Inside an ROV's tubular hull, one piece has to carry the electronics above it and a 1.2 kg battery below. Distances run forward from the rear cap's inner face. A rack on that cap reaches to 84.5 mm; its underside, 7 mm above the hull's axis, holds this piece with M3 screws at 78.5 mm. The battery's cradles screw on at 54 and 251 mm, all of these at 43.5 mm either side. A camera bracket screws on at 272.5 mm, 8 mm either side. Four boards stand on 4.2 mm press-in standoffs: 78 x 78 mm centred at 131.5; 34 x 68 at 274.5; 32 x 32 at 210.5, 21 to starboard; 32 x 22 at 210.5, 24 to port. The battery's plug, 16 x 8 mm, must pass at 181.5 mm. The hull's bore is 103 mm, but 90 mm from 270.5 mm on. 200 a year.

Everything here fastens to one level, so a flat plate with holes is enough. It is laser cut from 3 mm 5052 aluminium, with no bends.

While the hull is off, the plate hangs from the rack alone. Half the battery's weight, 5.9 N, then acts at the front cradle, 166 mm beyond the rack. On a plate 96 mm wide and 3 mm thick that gives a droop of 5.9 × 166³ / (3 × 70,000 × 216) = 0.6 mm, and about 7 MPa. The boards and the camera add less than that.

It runs from 38.5 to 296.5 mm. The width of 96 mm leaves 3 mm to the bore on each side. From 260.5 mm it narrows to 80 mm, to enter the smaller bore.

Screws pass through 3.4 mm holes, and the sixteen standoffs press into 4.2 mm ones. A slot of 24 x 12 mm lets the battery's plug through.

The model, in CadQuery:

```python
"""Tray. Hangs under the controller rack. X points forward and is 0 at 122.5 mm from the rear cap's inner face; Y points to port; Z points up and is 0 on the hull's axis."""

import cadquery as cq

SIDES = (1, -1)
CORNERS = [(1, 1), (1, -1), (-1, 1), (-1, -1)]  # (fore or aft, port or starboard)
CLEAR = {2: 2.4, 2.5: 2.9, 3: 3.4, 4: 4.5, 8: 8.5}
TRAY_T = 3
TRAY_TOP = 7
TRAY_PLAN = [(-84, 48, 3), (138, 48, 5), (146, 40, 5), (174, 40, 3)]  # it narrows to enter the front flange
TRAY_SCREW = (-44, 43.5)
BATTERY = (-76, 136, 76, 39)  # from, to, width, height: 18650 cells, 4 x 2 x 3, with sleeve, strips and protection board
BATTERY_PLAY = 0.5  # at each side and end
CRADLE = (20, 5, 50.9)  # length, end wall, radius
CRADLE_SCREW = (13, 43.5)
STANDOFF_D = 4.2
POWER_BOARD = (9, 0, 86, 86)  # middle, length, width
CONTROL_BOARD = (152, 0, 42, 76)  # with the compass: ahead of the cells, and 90 mm from the battery's leads
COMPUTER = (88, -21, 40, 40)
MODEM = (88, 24, 40, 30)
BOARD_HOLE = (3.2, 4)  # diameter, distance from the edges
LEAD_SLOT = (59, 0, 24, 12)  # the battery's XT60 plug passes through it
BRACKET_SCREW = (150, 8)


def both_y(half):
    return half + [(p[0], -p[1], *p[2:]) for p in reversed(half)]


CRADLE_X = (BATTERY[0] - BATTERY_PLAY - CRADLE[1], BATTERY[1] + BATTERY_PLAY + CRADLE[1])
CRADLE_HOLES = [(x + way * CRADLE_SCREW[0], sy * CRADLE_SCREW[1]) for x, way in zip(CRADLE_X, SIDES) for sy in SIDES]
BRACKET_HOLES = [(BRACKET_SCREW[0], sy * BRACKET_SCREW[1]) for sy in SIDES]
TRAY_HOLES = [(TRAY_SCREW[0], sy * TRAY_SCREW[1]) for sy in SIDES]


def board_holes(board):
    return [(sx * (board[2] / 2 - BOARD_HOLE[1]), sy * (board[3] / 2 - BOARD_HOLE[1])) for sx, sy in CORNERS]


STANDOFFS = [(b[0] + x, b[1] + y) for b in (POWER_BOARD, CONTROL_BOARD, COMPUTER, MODEM) for x, y in board_holes(b)]


def tray_plate():
    corners = both_y(TRAY_PLAN)
    plate = (
        cq.Workplane("XY", origin=(0, 0, TRAY_TOP - TRAY_T))
        .polyline([(x, y) for x, y, _ in corners])
        .close()
        .extrude(TRAY_T)
    )
    for x, y, radius in corners:
        corner = cq.selectors.NearestToPointSelector((x, y, TRAY_TOP - TRAY_T / 2))
        plate = plate.edges("|Z").edges(corner).fillet(radius)
    return plate


result = (
    tray_plate()
    .copyWorkplane(cq.Workplane("XY", origin=(0, 0, TRAY_TOP)))
    .pushPoints(TRAY_HOLES + CRADLE_HOLES + BRACKET_HOLES)
    .hole(CLEAR[3])
    .pushPoints(STANDOFFS)
    .hole(STANDOFF_D)
    .pushPoints([LEAD_SLOT[:2]])
    .slot2D(*LEAD_SLOT[2:], angle=90)
    .cutThruAll()
)
```
